Each stator tooth of a small servo motor needs an insulating end piece at the rear, round which the coil turns and on which its two wire ends are fixed. That makes twelve a motor, 18,000 a year.

Take x rearward from the end of the iron stack, z outward from the motor's axis and y across the tooth. The tooth is 4 mm wide, from z 16.1 to 23.6. Film liners, 0.2 thick, lie 0.02 off its flanks and stand 2.3 mm out of the stack; this piece carries them there. The coil is 0.7 mm wire in four layers of up to nine rows.

Two brass pins, 1 mm thick and 6 long, lie along x at y ±1.8, z 16.6. They pass a circuit board between x 11.9 and 13.5. The stator's bore has a radius of 15.25, and a sleeve rings the winding at 23.65. The yoke, the iron ring round the teeth, is slid on from the rear after winding. Its inside is flat at z 23, with a notch for each tooth's end that is 4.04 wide, reaches to z 23.58 and has corners rounded by 0.25.

The wire is soldered to the pins, and the winding may reach 155 °C.

Solder heat and 155 °C in service call for a plastic that keeps its shape, so this is PPS with 40% glass, injection moulded round the pins.

The wire turns on a half-round nose of 2.22 mm radius. Ahead of it a horn, 4.04 wide, enters between the liners. With 0.2 mm of film on each side it is as wide as the nose, so the wire meets no step. The horn ends 0.3 mm short of the iron and is cored from both sides to a 0.8 mm web, which avoids a thick lump.

Between the flanges 6.45 mm is free, and nine rows at 0.71 need 6.39. The inner flange is 6 mm wide and 0.9 thick, the outer one 3.8 and 0.8. They keep to z 15.4 and 23.55, clear of rotor and sleeve. The outer one has 0.12 mm at each side in the yoke's notch and 0.03 above. Left sharp, its two long outer edges would graze the notch's rounded corners by 0.006 mm; rounded by 0.2, they clear them by 0.04.

A post on the inner flange grips each pin over 1.7 mm, with 0.7 mm of plastic beside it. The pins then stand 0.7 mm out of the board for soldering.

The model, in OpenSCAD:

```openscad
/*
Bobbin: nose, horn and two flanges, with a post that is moulded round the two terminal pins.

x = 0 is the middle of the round nose, 2.3 mm behind the end of the iron stack; y and z are the brief's.
*/

$fn = 96;
eps = 0.01;

TOOTH_W = 4;
SHOE_TOP = 16.1;
LINER_T = 0.2;
LINER_PLAY = 0.02;
LINER_OVERHANG = 2.3;
SPOOL_R = TOOTH_W / 2 + LINER_PLAY + LINER_T;
BOBBIN_WALL = 0.8;
BOBBIN_END_PLAY = 0.3;
BOBBIN_LOW = 15.4;
BOBBIN_HIGH = 23.55;
// flanges as [length, width]; the outer one passes through the yoke's notch
INNER_FLANGE = [5.4, 6];
OUTER_FLANGE = [6.6, 3.8];
POST_L = 2.2;
PIN_D = 1;
PIN_X = 1.8;
PIN_R = 16.6;
PIN_DEPTH = 1.7;
OUTER_FLANGE_R = 0.2;  // clears the rounded corners of the yoke's notch

HORN_L = LINER_OVERHANG - BOBBIN_END_PLAY;
HORN_W = 2 * (SPOOL_R - LINER_T);
WINDOW_LOW = SHOE_TOP + LINER_T;
WINDOW_HIGH = BOBBIN_HIGH - BOBBIN_WALL;
POST_END = INNER_FLANGE[0] + POST_L;
POST_H = 2 * (PIN_R - BOBBIN_LOW);
PINS = [for (side = [1, -1]) [POST_END - PIN_DEPTH, side * PIN_X, PIN_R]];

// A box that runs forward and up from the origin, centred on y.
module forward_box(length, width, height) {
    translate([0, -width / 2, 0])
        cube([length, width, height]);
}

module horn() {
    difference() {
        translate([-HORN_L, 0, BOBBIN_LOW])
            forward_box(HORN_L, HORN_W, WINDOW_HIGH - BOBBIN_LOW);
        // the horn is cored from both sides
        for (side = [1, -1])
            translate([BOBBIN_WALL - HORN_L, side * (HORN_W + BOBBIN_WALL) / 2, WINDOW_LOW])
                forward_box(HORN_L - BOBBIN_WALL + eps, HORN_W, WINDOW_HIGH - WINDOW_LOW + eps);
    }
}

module nose() {
    translate([0, 0, BOBBIN_LOW])
        linear_extrude(WINDOW_HIGH - BOBBIN_LOW)
            intersection() {
                circle(SPOOL_R);
                translate([0, -2 * SPOOL_R])
                    square([2 * SPOOL_R, 4 * SPOOL_R]);
            }
}

module outer_flange() {
    translate([-HORN_L, 0, WINDOW_HIGH])
        rotate([90, 0, 90])
            linear_extrude(HORN_L + OUTER_FLANGE[0])
                hull() {
                    translate([-OUTER_FLANGE[1] / 2, 0])
                        square([OUTER_FLANGE[1], BOBBIN_WALL - OUTER_FLANGE_R]);
                    // the outer flange's two long outer edges
                    for (side = [1, -1])
                        translate([side * (OUTER_FLANGE[1] / 2 - OUTER_FLANGE_R), BOBBIN_WALL - OUTER_FLANGE_R])
                            circle(OUTER_FLANGE_R);
                }
}

module bobbin_cap() {
    horn();
    nose();
    // flanges for the end turns
    translate([0, 0, BOBBIN_LOW])
        forward_box(INNER_FLANGE[0], INNER_FLANGE[1], WINDOW_LOW - BOBBIN_LOW);
    outer_flange();
}

difference() {
    union() {
        bobbin_cap();
        translate([INNER_FLANGE[0], 0, BOBBIN_LOW])
            forward_box(POST_L, INNER_FLANGE[1], POST_H);
    }
    for (p = PINS)
        translate(p)
            rotate([0, 90, 0])
                cylinder(d = PIN_D, h = PIN_DEPTH + eps);
}
```
